The piston in each electric leg of a motion platform joins the ball nut to the hollow rod and guides both in the barrel.

Datum is the upper face of the nut's flange. The flange is 62 mm wide and 12 mm thick, with six M6 screws put in from below on a 51 mm circle (22.5, 112.5, 157.5, 202.5, 292.5 and 337.5 degrees). The nut's 40 mm body rises 58 mm. A grease nipple sits in the flange's side at 180 degrees, 6 mm below datum, and must be reached from outside.

The rod's shoulder rests 95 mm above datum. Below it come a 3 mm undercut, 17 mm of M48 x 1.5 thread and a 44.95 mm pilot 9 mm long.

The barrel's bore is 80 mm. Guide tape is 10 x 1.55 mm. A split, rubber-bonded ring magnet, 79 x 73 x 32 mm, is centred 37 mm above datum.

Tube buffers, 76 x 60 mm, stop both ends with up to 12 kN; parked, the lower one ends 23 mm below datum.

Nut below, rod above and guides outside all have to share one axis, so this is a turned part. I use 6061 bar, because it moves with the leg and is lightly stressed.

The body is 79 mm wide, 0.5 mm clear of the bore all round, and 114 mm long. Two grooves for the guide tape lie 76 mm apart, to hold the rod straight. The tape stands out to 79.8 mm. The magnet's groove lies between them.

The nut's flange goes into a recess 63 mm wide and 19 mm deep, which also hides the M6 heads. When the leg is pushed, the load goes face to face onto the flange, and the screws only take pull. The rim left around the recess meets the buffer: 12 kN on some 1,300 mm² is 9 MPa.

An 11 mm window leads to the nipple. A cross hole for an M5 set screw locks the rod's pilot.

CAD program (build123d, mm):

```python
"""Piston; z = 0 is its lower end, 19 mm below the brief's datum."""

import math
from build123d import *

LEAD_IN = 0.5  # chamfer at the mouths of the recess and the nut's bore
FORK_H = 52
BOX_H = 48
COVER_T = 12
GREASE_WINDOW = 11
HOUSING_T = 20
HOUSING_SPIGOT_H = 23
RELIEF = 3
BUFFER_L = 36
BUFFER_GAP = 4
BUFFER_LIP_H = 3
NUT_D = 40
NUT_FLANGE_T = 12
NUT_BOLTS = 51
NUT_HOLE_ANGLES = (112.5, 157.5, 202.5, 292.5, 337.5, 22.5)  # the nut's hole pattern 1 in DIN 69051, with the grease hole at 180
PISTON_D, PISTON_L, PISTON_RECESS_D, PISTON_RECESS_H = 79, 114, 63, 19
BAND_SEAT = 76.7
BAND_W = 10
BAND_H = (22, 98)
MAGNET_SEAT = 73
MAGNET_W = 32
MAGNET_H = 40
ROD_THREAD = 48
ROD_THREAD_L = 20
ROD_PILOT_HOLE = 45
ROD_PILOT_L = 9
BOX_Z = FORK_H + COVER_T
HOUSING_Z = BOX_Z + BOX_H
BARREL_Z = HOUSING_Z + HOUSING_T
REAR_BUFFER_Z = BARREL_Z + HOUSING_SPIGOT_H - BUFFER_LIP_H
PISTON_Z = REAR_BUFFER_Z + BUFFER_L + BUFFER_GAP
NUT_Z = PISTON_Z + PISTON_RECESS_H
GREASE_Z = NUT_Z - NUT_FLANGE_T / 2
STANDING = (Align.CENTER, Align.CENTER, Align.MIN)


def outline(corners, plane=Plane.XY):
    """A face through corners (u, v) or (u, v, radius)."""
    points = [Vector(*corner[:2]) for corner in corners]
    ends, edges = [], []
    for k, corner in enumerate(corners):
        back, on = ((points[j % len(points)] - points[k]).normalized() for j in (k - 1, k + 1))
        radius, half = (corner[2] if len(corner) > 2 else 0), math.radians(back.get_angle(on)) / 2
        ends.append([points[k] + way * (radius / math.tan(half)) for way in (back, on)])
        if radius:
            crown = points[k] + (back + on).normalized() * (radius / math.sin(half) - radius)
            edges.append(Edge.make_three_point_arc(ends[k][0], crown, ends[k][1]))
    edges += [Edge.make_line(a[1], b[0]) for a, b in zip(ends, ends[1:] + ends[:1]) if (a[1] - b[0]).length > 1e-6]
    return Face(Wire.combine(edges)[0]).moved(plane.location)


def turned(outside, inside=None):
    """The half section of a round piece; both lists are (diameter, z) from its lower end up."""
    inside = inside or [(0, outside[0][1]), (0, outside[-1][1])]
    return outline([(d / 2, z) for d, z in outside + inside[::-1]], Plane.XZ)


def step(d, low, high, lead=(0, 0)):
    """One diameter of a turned piece, with a chamfer at either end (negative in a bore)."""
    start = [(d - 2 * lead[0], low), (d, low + abs(lead[0]))] if lead[0] else [(d, low)]
    end = [(d, high - abs(lead[1])), (d - 2 * lead[1], high)] if lead[1] else [(d, high)]
    return start + end


def polar(radius, angle):
    return radius * math.cos(math.radians(angle)), radius * math.sin(math.radians(angle))


ROD_SEAT = PISTON_L - ROD_THREAD_L
PISTON_GROOVES = [(BAND_SEAT, BAND_H[0], BAND_W), (MAGNET_SEAT, MAGNET_H, MAGNET_W), (BAND_SEAT, BAND_H[1], BAND_W)]
PISTON_OUTSIDE = step(PISTON_D, 0, PISTON_L, (1, 1))
PISTON_INSIDE = (step(PISTON_RECESS_D, 0, PISTON_RECESS_H, (-LEAD_IN, 0)) + step(NUT_D, PISTON_RECESS_H, ROD_SEAT - ROD_PILOT_L - 1, (-LEAD_IN, 0))
                 + step(ROD_PILOT_HOLE, ROD_SEAT - ROD_PILOT_L - 1, ROD_SEAT - RELIEF) + step(ROD_THREAD + 0.5, ROD_SEAT - RELIEF, ROD_SEAT) + step(ROD_THREAD, ROD_SEAT, PISTON_L))
NUT_HOLES = [polar(NUT_BOLTS / 2, angle) for angle in NUT_HOLE_ANGLES]
NUT_TAP_L, LOCK_H, GREASE_H = 16, ROD_SEAT - 6.5, GREASE_Z - PISTON_Z

with BuildPart() as part:
    revolve(turned(PISTON_OUTSIDE, PISTON_INSIDE), Axis.Z)
    for seat, low, width in PISTON_GROOVES:
        revolve(turned(step(PISTON_D, low, low + width), step(seat, low, low + width)), Axis.Z, mode=Mode.SUBTRACT)
    with Locations((0, 0, PISTON_RECESS_H)), Locations(*NUT_HOLES):
        Cylinder(6 / 2, NUT_TAP_L, align=STANDING, mode=Mode.SUBTRACT)
        Cylinder(5 / 2, NUT_TAP_L + 3, align=STANDING, mode=Mode.SUBTRACT)
    with Locations(Location((0, 0, LOCK_H), (0, 90, 0))):
        Cylinder(5 / 2, PISTON_D, align=STANDING, mode=Mode.SUBTRACT)
    with Locations(Location((0, 0, GREASE_H), (0, -90, 0))):
        Cylinder(GREASE_WINDOW / 2, PISTON_D, align=STANDING, mode=Mode.SUBTRACT)

result = part.part
```
